A thin plastic skirt round a robot's base has to be held at its foot, and this piece does it. Each robot needs one per side, 1,600 a year; one shape should serve both.

Datum: the floor at the robot's centre, x to the rear, y to the right. For the left side, the skirt's outside is |(x + 8)/317|^2.8 + |y/268|^2.8 = 1. It is 3 mm thick and upright here. You are bonded to its inside.

A steel base plate lies above, underside at z = 98, and can be tapped M4 where you like. Keep above z = 84, where the under-pan begins. The drive wheel's outer face is at y = -231 for x within ±83. The rear caster's top plate, 3 mm thick, is screwed under the base plate at x = 177 to 247, y = -160 to -100; its corners have a radius of 6 mm. At the front, stop at the seam y = -96 - x tan 8°.

At the rear, the hatch needs a screw from outside at y = -124, z = 92. The skirt gets kicked, and comes off for service.

I rout it from 12 mm ABS plate. ABS bonds well to the ABS skirt, and a flat outline needs no tool.

The strip is 25 mm wide and follows the skirt's inner face, along the wheel with a glue line of about 0.15 mm. Toward front and rear the program stretches the glue line to as much as 0.4 mm, so the adhesive must be a gap-filling one. Along the wheel its inner edge stays at least 5.7 mm clear. It fills z = 86 to 98, so it bears on the base plate and stays 2 mm above the pan.

The inner edge passes 1.9 mm from the corner of the rear caster's plate, which can shift 0.3 mm in its screw holes. That is why the width isn't stretched with the glue line: at nearly 27 mm the strip would leave only 0.2 mm there, and the rib might not seat.

Four M4 screws go up into the plate. Their holes are 6 mm, for pressed-in steel sleeves as long as the rib is thick. The screws clamp steel on steel, so the plastic can't creep and let them loosen at the next service.

At the rear the strip runs on behind the hatch to y = -110, and a 2.7 mm pilot hole goes nearly 12 mm into its edge for the hatch screw. That hole lies at mid-thickness, so the rib can be turned over for the right side.

The model, in build123d:

```python
"""Skirt foot rib, as it lies on the left side. x and y are the robot's; z = 0 is the rib's mid-thickness, 92 above the floor."""

import math
from build123d import *

UP, DOWN, FORE, AFT, LEFT, RIGHT = (Vector(v) for v in ((0, 0, 1), (0, 0, -1), (-1, 0, 0), (1, 0, 0), (0, -1, 0), (0, 1, 0)))
FOOT = (Align.CENTER, Align.CENTER, Align.MIN)
PILOT = {2.9: 2.3, 3.5: 2.7, 4.2: 3.2}            # pilot holes of the screws for plastics
FAR = 800                                         # reaches past everything
SKIRT = ((104, -325, 309, 268, 2.8, 2.8), (140, -311, 296, 265, 2.65, 2.65), (180, -292, 280, 261, 2.5, 2.5),
         (230, -265, 259, 254, 2.25, 2.25), (270, -251, 249, 248, 2.05, 2.05), (310, -246, 246, 246, 2, 2),
         (440, -246, 246, 246, 2, 2))
WALL, SEAM, BOND = 3, 1, 0.15                     # formed sheet, gap between panels, glue line
CREASE = SKIRT[0][0]
SKIRT_SEAM_Y, SKIRT_SEAM_TURN = 96, 8             # the skirts' edges lie on a plane that opens toward the rear
SLEEVE = {4: 6, 6: 9}
RIB = 12
RIB_WIDE = 25
PLATE_Z = 98
SKIRT_FOOT_ANGLES = (205, 240, 300, 325)
HATCH_SCREWS = [(-124, 92), (124, 92), (-70, 324), (70, 324)]


def row_at(rows, z):
    """The row at height z, on curves that pass through the given rows and never overshoot them."""
    k = min(max(sum(row[0] <= z for row in rows) - 1, 0), len(rows) - 2)
    step = rows[k + 1][0] - rows[k][0]
    t = (z - rows[k][0]) / step

    def rate(j, i):
        j = min(max(j, 0), len(rows) - 2)
        return (rows[j + 1][i] - rows[j][i]) / (rows[j + 1][0] - rows[j][0])

    def slope(j, i):
        p, q = rate(j - 1, i), rate(j, i)
        return 2 * p * q / (p + q) if p * q > 0 else 0

    return [(1 + 2 * t) * (1 - t) ** 2 * rows[k][i] + t * t * (3 - 2 * t) * rows[k + 1][i]
            + step * t * (1 - t) * ((1 - t) * slope(k, i) - t * slope(k + 1, i)) for i in range(1, 6)]


def oval(angle, front, rear, half, full_front, full_rear):
    c, s = math.cos(math.radians(angle)), math.sin(math.radians(angle))
    n = full_rear if c > 0 else full_front
    r = (abs(2 * c / (rear - front)) ** n + abs(s / half) ** n) ** (-1 / n)
    return Vector((front + rear) / 2 + r * c, r * s)


def skin_point(rows, z, angle, inset=0):
    """Point and outward normal at height z, inset under the skin. Below the first row the skin is upright,
    but the inset is still stretched by that row's lean, by up to 9%."""
    level = max(z, rows[0][0])
    row = row_at(rows, level)
    along = (oval(angle + 0.05, *row) - oval(angle - 0.05, *row)).normalized()
    out = Vector(along.Y, -along.X)
    lean = (oval(angle, *row_at(rows, level + 1)) - oval(angle, *row)).dot(out)
    point = oval(angle, *row) - out * inset * math.hypot(1, lean) + UP * z
    return point, (out - UP * lean * (z >= level)).normalized()


def skin_at(rows, way, y, z, inset=0):
    """Point and normal at y and z on the front (way FORE) or the rear (AFT)."""
    low, high = (270, 90) if way == FORE else (-90, 90)
    for _ in range(30):
        angle = (low + high) / 2
        low, high = (angle, high) if skin_point(rows, z, angle, inset)[0].Y < y else (low, angle)
    return skin_point(rows, z, angle, inset)


ANGLES = [6 * k for k in range(60)]


def ring(points):
    return Face(Wire([Edge.make_spline(points, periodic=True, parameters=list(range(len(points) + 1)))]))


def rib_outline(rows, z, thick, bond=BOND):
    """The largest flat outline that fits inside the shell from z up over thick."""
    pairs = [[skin_point(rows, h, angle, WALL + bond)[0] - UP * h for h in (z, z + thick)] for angle in ANGLES]
    return ring([min(pair, key=lambda point: point.length) for pair in pairs])


def patch(x, y, radius=0, mode=Mode.ADD):
    """A rectangle between the given limits."""
    with Locations((sum(x) / 2, sum(y) / 2)):
        size = abs(x[1] - x[0]), abs(y[1] - y[0])
        RectangleRounded(*size, radius, mode=mode) if radius else Rectangle(*size, mode=mode)


def holes(places, d):
    """Plain holes in the sketch."""
    with Locations(*places):
        Circle(d / 2, mode=Mode.SUBTRACT)


def bores(seats, d, depth, lead=0):
    """Holes that go in from each seat, against its z."""
    with Locations(*[at * Pos(0, 0, -depth) for at in seats]):
        Cylinder(d / 2, depth + lead, align=FOOT, mode=Mode.SUBTRACT)


def skin_seat(rows, way, y, z, inset=0):
    """A seat on the skin, with x level and y upward."""
    point, normal = skin_at(rows, way, y, z, inset)
    return Plane(point, x_dir=UP.cross(normal), z_dir=normal).location


def tan(degrees):
    return math.tan(math.radians(degrees))


SKIRT_FOOT_HOLES = [tuple(skin_point(SKIRT, CREASE, angle, WALL + RIB_WIDE / 2 + 2)[0])[:2] for angle in SKIRT_FOOT_ANGLES]
HATCH_SEATS = [skin_seat(SKIRT, AFT, y, z) for y, z in HATCH_SCREWS]


def seam_room(way, gap=SEAM):
    """Plan of the room between the two skirts' edges, at the front or at the rear."""
    x = way.X * FAR / 2
    near, far = (SKIRT_SEAM_Y + at * tan(SKIRT_SEAM_TURN) - gap for at in (0, x))
    with BuildSketch() as plan:
        Polygon(*[(0, -near), (x, -far), (x, far), (0, near)][::round(way.X)], align=None)
    return plan.sketch


def skirt_band(z):
    """A strip of even width that follows the left skirt, as far as the front panel."""
    edge = [skin_point(SKIRT, z, angle, WALL + BOND) for angle in ANGLES]
    with BuildSketch() as band:
        add(rib_outline(SKIRT, z, RIB))
        # The width is measured from the outer edge, unstretched, to clear the rear caster's plate
        add(ring([point - normal * RIB_WIDE - UP * z for point, normal in edge]), mode=Mode.SUBTRACT)
        patch((-FAR, FAR), (-FAR, 0), mode=Mode.INTERSECT)
        add(seam_room(FORE, 0), mode=Mode.SUBTRACT)
    return band.sketch


with BuildPart() as rib:
    with BuildSketch():
        add(skirt_band(PLATE_Z - RIB))
        patch((0, FAR), (HATCH_SCREWS[0][0] + 14, FAR), mode=Mode.SUBTRACT)    # it runs on behind the hatch
        holes(SKIRT_FOOT_HOLES, SLEEVE[4])
    extrude(amount=RIB / 2, both=True)
    bores([Pos(0, 0, RIB / 2 - PLATE_Z) * HATCH_SEATS[0]], PILOT[3.5], 15)

result = rib.part
```
